- Carries and insulates the coil of a 24 V brake magnet.
- It sits in a ring groove in steel: 39.5 inside, 60.5 outside, 23 deep. It rests on the groove's floor.
- A steel plate closes against the groove's mouth, so nothing may stand out of it.
- Winding: 1,250 turns of 0.335 mm copper wire, laid before it goes into the groove.
- Both leads leave through a 4 mm hole in the floor, at radius 27.8.
- Runs at up to 130 °C; fixed with resin.
- One a motor, 3,000 motors a year.

Wire room decides the magnet's pull, so the walls are thin. PBT-GF30 V0 can be moulded at about 1 mm and stands the heat. Core and cavity meet in the bore, and two slides form the space for the wire.

The bobbin is 22 long, which keeps its front cheek 1 mm below the groove's mouth. The gate sits on that cheek, where a small stub does no harm. The outside is 60.2 and the bore starts at 39.8, widening by 1° of draft toward the floor.

The barrel is 42.4 across and the cheeks are 1 mm at the root, with 20 between them. The coil fills about 8.4 × 20 = 168 mm², of which 110 is copper, so the wire must be laid in neat layers.

R0.5 at the cheeks' roots and R1.5 at the ends of the bore keep the wall even round the corners. A notch 4 wide in the rear cheek meets the hole for the leads.

The part in build123d (millimetres):

```python
"""Brake bobbin. The front cheek's face is at z = 0, the groove's floor at z = 22; the hole for the leads lies toward +X."""

import math
from build123d import *

DRAFT = 1  # degrees, in the bore and on the cheeks' inner faces
GROOVE_ID, GROOVE_OD, GROOVE_DEPTH = 39.5, 60.5, 23
BOBBIN_L, BOBBIN_WALL, BOBBIN_PLAY = GROOVE_DEPTH - 1, 1, 0.3
BOBBIN_BORE, BOBBIN_D = GROOVE_ID + BOBBIN_PLAY, GROOVE_OD - BOBBIN_PLAY
BOBBIN_CORE = BOBBIN_BORE + 2 * (BOBBIN_PLAY + BOBBIN_WALL)
BOBBIN_ROOT_R = BOBBIN_WALL / 2  # where the cheeks meet the barrel
BOBBIN_MOUTH_R = BOBBIN_ROOT_R + BOBBIN_WALL  # at both ends of the bore, so that the wall stays even round the corner
COIL_HOLE_D = 4
UP = (Align.CENTER, Align.CENTER, Align.MIN)
DOWN = (Align.CENTER, Align.CENTER, Align.MAX)


def tan(degrees):
    return math.tan(math.radians(degrees))


def turned(*profile):
    """A solid of revolution from (diameter, z) points."""
    with BuildPart() as solid:
        with BuildSketch(Plane.XZ):
            Polygon(*[(d / 2, z) for d, z in profile], align=None)
        revolve(axis=Axis.Z)
    return solid.part


def bobbin_window(reach=0.0):
    """The room for the wire, between cheeks that open outward."""
    near, far, lean = BOBBIN_WALL, BOBBIN_L - BOBBIN_WALL, ((BOBBIN_D - BOBBIN_CORE) / 2 + reach) * tan(DRAFT)
    return turned((BOBBIN_CORE, near), (BOBBIN_D + 2 * reach, near - lean), (BOBBIN_D + 2 * reach, far + lean), (BOBBIN_CORE, far))


def bobbin_bore():
    return turned((0, 0), (BOBBIN_BORE, 0), (BOBBIN_BORE + 2 * BOBBIN_L * tan(DRAFT), BOBBIN_L), (0, BOBBIN_L))


with BuildPart() as bobbin:
    Cylinder(BOBBIN_D / 2, BOBBIN_L, align=UP)
    add(bobbin_window(), mode=Mode.SUBTRACT)
    fillet(bobbin.edges().filter_by(GeomType.CIRCLE).group_by(SortBy.RADIUS)[0], BOBBIN_ROOT_R)
    add(bobbin_bore(), mode=Mode.SUBTRACT)
    fillet(bobbin.edges().filter_by(GeomType.CIRCLE).sort_by(SortBy.RADIUS)[:2], BOBBIN_MOUTH_R)
    with Locations((BOBBIN_D / 2, 0, BOBBIN_L)):  # notch for the leads
        Box(2 * COIL_HOLE_D, COIL_HOLE_D, 2 * BOBBIN_WALL, align=DOWN, mode=Mode.SUBTRACT)

result = bobbin.part
```
